This plate closes the top of a small quadcopter's body and carries its battery. Measured from the point midway between the two front posts, with y to the rear, M2 screws hold it to posts at (±12.5, 0) and (±10.5, 42.9) and to the camera cage at (±13.3, -52.8), where a nose cover stands on it. A 73 x 35 mm battery lies on a glued pad centred at y = 2.3, under a strap up to 15 mm wide between y = -27.5 and -9.3. The battery leads rise at y = -42, and their 10.2 x 5.2 mm plug must pass through. Four 0.8 mm wires to a satellite receiver in the nose cover rise through the same opening. Video electronics below, centred at y = 21.3, need air. A V-shaped rib of the tail piece starts at y = 48.8 on the centre line and 45.4 at x = ±7.8. The battery presses down with 7 N in a pull-out. Every gram counts; 2,000 are needed a year.

The load is small and the mass matters, so I start from 2 mm 7075-T6 sheet and mill most of it away. Pockets 1.5 mm deep leave a 0.5 mm floor, 0.8 mm rims along every edge and 4.4 mm bosses round the screws. They are cut from below, so the upper face stays flat for the glued pad.

Even if the two outer rims alone carried 7 N at the middle of the longest span, the stress would be 7 x 52.8 / 4 / (2 x 0.8 x 2² / 6) = 87 MPa, well below yield.

The lead window is 18 x 10 mm, so the plug passes freely. Two slots about 21 mm long let the strap through, and 2 mm slots vent the video bay, though only while no battery lies on them. The plate is 26.6 mm wide along its middle, with ears to 30.2 that leave metal round the front post screws. Its rear edge follows the tail rib's V with a gap of about 0.2 mm.

CAD program (build123d, mm):

```python
"""Top plate. The point midway between the two front posts is at y = 2.7 here; z = 0 is the underside."""

from build123d import *

PLATE_T = 2
M2_CLEAR = 2.2
MID_POST, REAR_POST = (12.5, 2.7), (10.5, 45.6)
CHEEK_IN, CHEEK_OUT = 11.4, 15.2
CHEEK_X = (CHEEK_IN + CHEEK_OUT) / 2
NOSE_POST = (CHEEK_X, -50.1)
POCKET_FLOOR, POCKET_RIM, POCKET_R, BOSS_D = 0.5, 0.8, 1.1, 4.4
TOP_FRONT, TOP_NARROW, TOP_WIDE = -53.4, 13.3, 15.1
TOP_EARS = [(TOP_NARROW, -5, 1.5), (TOP_WIDE, -3, 1), (TOP_WIDE, 8.5, 1), (TOP_NARROW, 10.5, 1.5)]
TOP_HALF = [(TOP_WIDE, TOP_FRONT, 1), (TOP_WIDE, -37.8, 1), (TOP_NARROW, -36, 1.5), *TOP_EARS, (TOP_NARROW, 26.5, 1.5), (14.4, 28, 1),
            (14.4, 47.7, 1), (8, 50.8, 0.5), (8, 47.8, 1.1), (0, 51.3, 1)]
LEAD_WINDOW = (-39.3, 18, 10)
STRAP_SLOT = [(3.3, -6), (3.3, -27.2), (9, -24.6), (9, -3.4)]
VENT_W = 2
VENT_LINES = [[(-2.2, 20.5), (-6.3, 23.2), (-6.3, 32.8), (0, 28), (6.3, 32.8), (6.3, 25)], [(-6.3, 17.3), (-6.3, 13.2), (0, 9.4), (6.3, 13.2), (6.3, 19), (2.8, 21.8)]]
TOP_POCKETS = [(10, -55), (10, -36), (16, -34), (16, 52)]
UP = [0, 0, 1]


def outline(corners, r=0):
    """A face through corners; each is rounded by its own radius, or by r."""
    with BuildSketch() as sketch:
        Polygon(*[c[:2] for c in corners], align=None)
        for c in corners:
            if radius := c[2] if len(c) > 2 else r:
                fillet(sketch.vertices().sort_by_distance((c[0], c[1], 0))[0], radius)
    return sketch.sketch


def flipped(corners):
    return [(-c[0], *c[1:]) for c in corners]


def symmetric(half):
    return half + flipped([c for c in reversed(half) if c[0]])


def both_sides(places):
    return places + flipped(places)


def pockets(face, screws, region, ribs=()):
    """All of a plate's face within region that a round cutter reaches, but for a rim along each edge, a boss round each screw, and the ribs."""
    with BuildSketch() as centres:
        offset(Face(face.outer_wire()), -POCKET_RIM - POCKET_R)
        for window in face.inner_wires():
            offset(Face(window), POCKET_RIM + POCKET_R, mode=Mode.SUBTRACT)
        with Locations(*screws):
            Circle(BOSS_D / 2 + POCKET_R, mode=Mode.SUBTRACT)
        for a, b in [*ribs, *map(flipped, ribs)]:
            SlotCenterPoint((Vector(a) + Vector(b)) / 2, b, POCKET_RIM + 2 * POCKET_R, mode=Mode.SUBTRACT)
        add(outline(symmetric(region)), mode=Mode.INTERSECT)
    with BuildSketch() as sketch:
        for room in centres.faces():
            if room.area > POCKET_R:
                offset(room, POCKET_R, mode=Mode.ADD)
    return sketch.sketch


POSTS = both_sides([MID_POST, REAR_POST])


def deck_openings():
    """The strap slots and the vent slots over the rear bay, which pass through top plate and pad."""
    with BuildSketch() as sketch:
        for slot in (STRAP_SLOT, flipped(STRAP_SLOT)):
            add(outline(slot, 0.9))
        for line in VENT_LINES:
            with BuildLine():
                Polyline(*line)
                offset(amount=VENT_W / 2)
            make_face()
    return sketch.sketch


screws = POSTS + both_sides([NOSE_POST])
with BuildPart() as part:
    with BuildSketch() as plate:
        add(outline(symmetric(TOP_HALF)))
        add(deck_openings(), mode=Mode.SUBTRACT)
        with Locations((0, LEAD_WINDOW[0])):
            RectangleRounded(*LEAD_WINDOW[1:], 1.1, mode=Mode.SUBTRACT)
    extrude(amount=PLATE_T)
    extrude(pockets(plate.face(), screws, TOP_POCKETS), PLATE_T - POCKET_FLOOR, UP, mode=Mode.SUBTRACT)
    with Locations(Plane.XY.offset(PLATE_T)), Locations(*screws):
        Hole(M2_CLEAR / 2)

result = part.part
```
